- Closes the charging socket on top of a pool cleaner while nothing is plugged in, down to 3.6 m of water. It must not get lost.
- Datum: the socket's axis at its top face, Z up.
- Socket: smooth mouth of 15.6 mm, closed 11 mm down; pins within 4 mm of the axis, ending at Z -3.
- A fixed collar round it has a 38.6 mm bore and ends at Z 2.5.
- A selector knob turns round the collar: 32.5 mm radius, top at Z 2.
- Deck: 3 mm thick, outer face at Z -15, with a slot of 8.4 x 2 mm, 42 mm behind the axis.
- Opened with wet fingers before every charge; sun and chlorine. 20,000 a year.

A stopper that is pulled daily and left in the sun wants a soft rubber that doesn't harden, so I mould cap and tether in one piece of silicone.

The plug is 16.3 mm across, 0.7 mm more than the mouth, and reaches 6 mm down with a tapered lead-in. It is hollow, to clear the pins and to let its wall yield. At 3.6 m the water presses on the mouth's 191 mm² with 35 kPa, so 6.7 N push the cap home. In a plain plug, trapped air can outdo that: it seals 5 mm before it is home and squeezes 2.45 cm³ of air into 1.49 cm³, which adds up to 65 kPa and lifts the cap with 12 N. So I cut a groove down the plug's front, 1.5 mm wide and 1 mm deep, from its tip to 1 mm below the disc; air escapes through it until the last millimetre. Then at most 13 kPa or 2.5 N are left, and at 3.6 m the water wins by 4 N. Less than 1.3 m down the air still outdoes the water, and only the plug's grip in the wet mouth keeps the cap home; the first mouldings must show that it holds 2.5 N. The disc above the plug, 37.8 mm across, fills the collar, where little can catch it.

The strap is 8 mm wide and 1.5 mm thick. It arches more than 4 mm over the knob, which turns freely below, and gives fingers something to pull. Its end is a barb 3.6 mm thick that squeezes through the 2 mm slot and opens under the deck. It can't be pushed through: it jams after 1.7 mm, with its tip still inside the 3 mm deck, and the soft strap buckles. So the tip carries a tail 8 mm wide, 1.5 mm thick and 20 mm long, by which the barb is drawn through from below; the tail is then cut off.

The part in build123d (millimetres):

```python
"""Socket cap. A soft stopper on a strap. It seals in the socket's mouth when nothing is plugged in, and the water presses on its top.

The socket's axis is at X 0, Y 0, with +Y forward; its top face, the brief's Z 0, lies at Z 272.3 here."""

import math
from build123d import *

DRAFT = 0.6
KNOB_Y = 112
KNOB_TOP = 274
SOCKET_MOUTH = 15.6
SOCKET_TOP = 272.3
STRAP_Y = -42


def lean(height, degrees=DRAFT):
    return abs(height) * math.tan(math.radians(degrees))


def outline(points, z=0.0, inset=0.0):
    """A closed wire through corners (x, y) or (x, y, radius), drawn in by inset."""
    spots = [Vector(p[0], p[1], z) for p in points]
    hand = math.copysign(1, sum(a.X * b.Y - a.Y * b.X for a, b in zip(spots, spots[1:] + spots[:1])))
    ends, edges = [], []
    for k, p in enumerate(points):
        into, out = (spots[k] - spots[k - 1]).normalized(), (spots[(k + 1) % len(spots)] - spots[k]).normalized()
        turn = hand * into.cross(out).Z / (1 + into.dot(out))
        corner = spots[k] + Vector(-into.Y - out.Y, into.X + out.X) * (hand * inset / (1 + into.dot(out)))
        radius = max(p[2] - inset * math.copysign(1, turn), 0.2) if p[2:] and p[2] else 0
        crest = corner + (out - into).normalized() * (radius * (math.hypot(1, turn) - 1))
        ends.append((corner - into * (radius * abs(turn)), crest, corner + out * (radius * abs(turn))))
    for a, b in zip(ends, ends[1:] + ends[:1]):
        if a[0] != a[2]:
            edges.append(Edge.make_three_point_arc(*a))
        edges.append(Edge.make_line(a[2], b[0]))
    return Wire(edges)


def drafted(points, z0, z1, draft=DRAFT, inset=0.0):
    """An outline at z0 that narrows toward z1."""
    if not draft:
        return Solid.extrude(Face(outline(points, z0, inset)), (0, 0, z1 - z0))
    return Solid.make_loft([outline(points, z0, inset), outline(points, z1, inset + lean(z1 - z0, draft))], ruled=True)


def turned(*profile):
    """A profile of (radius, z) or (radius, z, rounding), revolved about Z."""
    return Solid.revolve(Plane.XZ * Face(outline(profile)), 360, Axis.Z)


def across(points, x0, x1, draft=0):
    """An outline of (y, z), drawn from x0 to x1."""
    return Plane.YZ * drafted(points, x0, x1, draft)


def one(part):
    """The single solid of a finished piece."""
    (solid,) = part.solids()
    return solid


def crown(x, y):
    """The height of the deck's outer face; here y counts from 112 mm behind the socket's axis."""
    return 258 - ((y - 95) / 29) ** 2 - (x / 110) ** 2 * (8.5 - ((y - 50) / 60) ** 2)


DECK_WALL = 3
COLLAR_TOP = KNOB_TOP + 0.8
STRAP_THICK, STRAP_TOP = 1.5, 280


def strap_line(offset=0.0):
    """The corners (y, z, radius) of the cap's strap, from the cap over the knob to the deck; offset: outward from its middle."""
    return [(-17.4 + offset, COLLAR_TOP - 1, 0), (-20.4 + 0.55 * offset, STRAP_TOP - STRAP_THICK / 2 + offset, 4 + offset), (-37.4 - 0.8 * offset, STRAP_TOP - STRAP_THICK / 2 + offset, 13 + offset),
            (STRAP_Y - offset, 259, 0), (STRAP_Y - offset, crown(0, KNOB_Y + STRAP_Y) - DECK_WALL - 0.1, 0)]


mouth, (y, z, r) = SOCKET_MOUTH / 2, strap_line()[-1]
with BuildPart() as cap:
    add(turned((0, SOCKET_TOP), (5.4, SOCKET_TOP), (5.6, SOCKET_TOP - 6), (mouth - 0.6, SOCKET_TOP - 6), (mouth + 0.35, SOCKET_TOP - 4.5), (mouth + 0.35, SOCKET_TOP), (18.9, SOCKET_TOP), (18.9, COLLAR_TOP - 0.2),
               (18, COLLAR_TOP + 0.2), (0, COLLAR_TOP + 0.4)))
    # a groove down the plug's front lets trapped air out until the last millimetre
    add(across([(mouth - 0.65, SOCKET_TOP - 7), (mouth + 1, SOCKET_TOP - 7), (mouth + 1, SOCKET_TOP - 1), (mouth - 0.65, SOCKET_TOP - 1)], -0.75, 0.75), mode=Mode.SUBTRACT)
    barb = [(y - 1.8, z), (y - 0.5, z - 4.5), (y + 0.5, z - 4.5), (y + 1.8, z)]
    add(across(strap_line(STRAP_THICK / 2) + barb + strap_line(-STRAP_THICK / 2)[::-1], -4, 4))
    # a tail, 20 mm beyond the barb's tip, draws the barb through the deck's slot and is then cut off
    add(across([(y - STRAP_THICK / 2, z - 3), (y - STRAP_THICK / 2, z - 24.5), (y + STRAP_THICK / 2, z - 24.5), (y + STRAP_THICK / 2, z - 3)], -4, 4))

result = one(cap.part)
```
